Six of these turn the belts of a small gantry, 3,000 a year in all.

What it meets, measured from the belt's middle plane:
- an AT5 belt, 16 mm wide, that must advance 70 mm a turn;
- a shaft with a knurled 12.03 mm seat and, 8.4 mm to one side, a collar of 14 mm diameter to press up against;
- a bearing on each side, whose inner ring starts at 9.5 mm;
- two bought steel flanges to keep the belt on, 26 mm outside, 17.04 mm bore, 0.5 mm thick, which must turn with the pulley.

It passes up to 2.0 Nm at up to 1,290 rpm, in both directions, without lubricant.

Seventy millimetres a turn at 5 mm pitch means 14 teeth, and an outside diameter of 21.1 mm. The teeth come ready-made on drawn bar of 6061-T6. Each piece is sawn off and turned while a collet holds it on its teeth. At 2.0 Nm the belt pulls 180 N, and the seven teeth in mesh carry about 26 N each.

The 12 mm bore leaves 3.3 mm of metal under the tooth gaps, enough for the press fit on the knurl. Its edges are chamfered 0.5 mm.

The body is 16.8 mm wide, which gives the belt 0.8 mm of side play. On each end stands a thin rim, 17 mm outside and 15 mm inside, so it clears the shaft's 14 mm collar. The flange slips over the rim, which is then rolled outward to 18.2 mm and holds it without screws. The finished rim ends 9.2 mm from the middle, 0.3 mm short of the bearing.

CAD program (CadQuery, mm):

```python
"""Pulley."""

import math
import cadquery as cq

EDGE = 0.5  # edge break and lead-in
BELT_PITCH = 5
TEETH = 14
TOOTH_H = 1.2
TOOTH_TIP = 2.5
TOOTH_FLANK = 25
CORD = 0.6
FEED = BELT_PITCH * TEETH
PULLEY_R = FEED / (2 * math.pi) - CORD
BACKLASH = 0.1
PULLEY_W, PULLEY_BORE = 16.8, 12  # between its flanges
FLANGE_T = 0.5
RIM_D, RIM_BORE, RIM_LIP_D, RIM_LIP = 17, 15, 18.2, 0.3  # a rim on each end of the pulley is rolled over its flange


def tooth_gaps():
    flare = math.tan(math.radians(TOOTH_FLANK))
    bottom, half, depth = PULLEY_R - TOOTH_H - BACKLASH / 2, (TOOTH_TIP + BACKLASH) / 2, 2 * TOOTH_H
    gap = (
        cq.Workplane("XY", origin=(0, 0, -PULLEY_W / 2))
        .polyline([(0, half), (0, -half), (depth, -half - depth * flare), (depth, half + depth * flare)])
        .close()
        .extrude(PULLEY_W)
        .val()
    )
    return cq.Workplane("XY").polarArray(bottom, 90, 360, TEETH).eachpoint(lambda loc: gap.moved(loc))


face = PULLEY_W / 2
inner, outer, lip, seat = RIM_BORE / 2, RIM_D / 2, RIM_LIP_D / 2, face + FLANGE_T

rim = (
    cq.Workplane("XZ")
    .polyline([(inner, face), (outer, face), (outer, seat), (lip, seat), (lip, seat + RIM_LIP), (inner, seat + RIM_LIP)])
    .close()
    .revolve(360, (0, 0, 0), (0, 1, 0))
)

result = (
    cq.Workplane("XY", origin=(0, 0, -face))
    .circle(PULLEY_R)
    .circle(PULLEY_BORE / 2)
    .extrude(PULLEY_W)
    .edges(cq.selectors.RadiusNthSelector(0))
    .chamfer(EDGE)
    .cut(tooth_gaps())
    .union(rim)
    .union(rim.mirror("XY"))
)
```
